A cold plate at about −20 °C lies in a foam jacket whose rim is level with the plate's top face. That top face is still bare round the test cell, and would gather frost. Your part insulates it.

Datum: the cell's axis, with z = 0 on the plate. The cell is 76 mm across, and its lower ring is 17 mm high. The jacket's outline has corners at (−55, −55), (60, −55), (60, 55), (−109, 55), (−109, −34) and (−55, −34), rounded 12, 12, 12, 4, 12 and 7 mm. Its channels for two hoses at −25 °C, their fittings and a thermostat are open at the top, and your part roofs them too. Foam sleeves on the hoses close the channels' mouths in the +y edge. The thermostat's lead leaves through the +x edge by a 3 mm slit, also open at the top. Leads and a thin gas tube leave the cell through a 9 mm hole facing +y, centred at z = 6.5, and may already be in place when your part goes on. The tube brings in dry air, which comes out beside the leads and needs a way past your part. Tube fittings hang over it down to z = 19.9. It carries no load. Yearly need: 100.

This is a flat piece of closed-cell foam, profile-cut from 15 mm sheet. Closed cells keep damp air from reaching the cold copper. The thickness covers most of the 17 mm ring and stays 4.9 mm below the fittings.

The outline repeats the jacket's, so the collar roofs the channels too. Except at the channels' mouths and the slit for the thermostat's lead, the two edges meet and can be glued to keep air out. Putty fills the slit above its lead. The round opening is 76.4 mm, 0.2 mm clear of the cell on every side.

A 14 mm gap runs from the opening to the +y edge. It lets the collar drop straight down past leads that are already fitted, with room beside the 9 mm hole. Left open, it would bare a narrow strip of plate under the leads, which is where frost would show first.

That strip is 14 mm wide and 2 to 2.7 mm deep from the cell to the plate's edge. Two more pieces of the same foam, each 14 × 17.5 mm with one end hollowed to match the opening, therefore close the gap once the leads are in: one 2 mm thick, slid under the leads, and one 4 mm thick, over them and flush with the top. Both are glued to the gap's sides, and the model shows them in place, as one body with the collar. The 9 mm between them is left for the leads and the dry air. In a room at 23 °C the thin piece alone would still gather frost: it resists heat by 0.05 m²K/W and the air on it by about 0.12, so its skin would be at 23 − 43 × 0.12 / 0.17 = −7 °C. Putty round the leads therefore closes the 9 mm at the +y edge, but for a 3 mm hole where the dry air blows out and keeps damp air from coming in. That air must flow as long as the plate is cold. Both pieces together resist heat by 0.15 m²K/W, so the skin over the leads is at 23 − 43 × 0.12 / 0.27 = 4 °C or warmer: it may grow damp, but gathers no frost.

The model, in CadQuery:

```python
"""Sink collar."""

import cadquery as cq

SINK_SIZE = 80
PASSAGE_SPAN = 24
FOAM_T = 15
ELBOW_L = 14
EXTENSION_L = 40
CELL_D = 76
GAP_FLOOR_T, GAP_ROOF_T = 2, 4  # foam under and over the leads

JACKET_HALF = SINK_SIZE / 2 + FOAM_T
THERMOSTAT_END = SINK_SIZE / 2 + 12
JACKET_X, JACKET_WING_Y = (-JACKET_HALF - EXTENSION_L - ELBOW_L, THERMOSTAT_END + 8), -PASSAGE_SPAN / 2 - 7 - FOAM_T
# Corners (x, y, radius)
JACKET_PLAN = [
    (-JACKET_HALF, -JACKET_HALF, 12),
    (JACKET_X[1], -JACKET_HALF, 12),
    (JACKET_X[1], JACKET_HALF, 12),
    (JACKET_X[0], JACKET_HALF, 4),
    (JACKET_X[0], JACKET_WING_Y, 12),
    (-JACKET_HALF, JACKET_WING_Y, 7),
]

piece = cq.Workplane("XY").polyline([(x, y) for x, y, r in JACKET_PLAN]).close().extrude(FOAM_T)
for x, y, r in JACKET_PLAN:
    piece = piece.edges(cq.selectors.NearestToPointSelector((x, y, FOAM_T / 2))).fillet(r)

piece = piece.cut(cq.Workplane("XY").circle((CELL_D + 0.4) / 2).extrude(FOAM_T))

# The collar is cut with this gap open from top to bottom. Its floor and roof are separate pieces, glued in once the leads are through, and drawn in place
gap = (
    cq.Workplane("XY", origin=(0, 0, GAP_FLOOR_T))
    .box(14, SINK_SIZE, FOAM_T - GAP_ROOF_T - GAP_FLOOR_T, centered=(True, False, False))
)

result = piece.cut(gap)
```
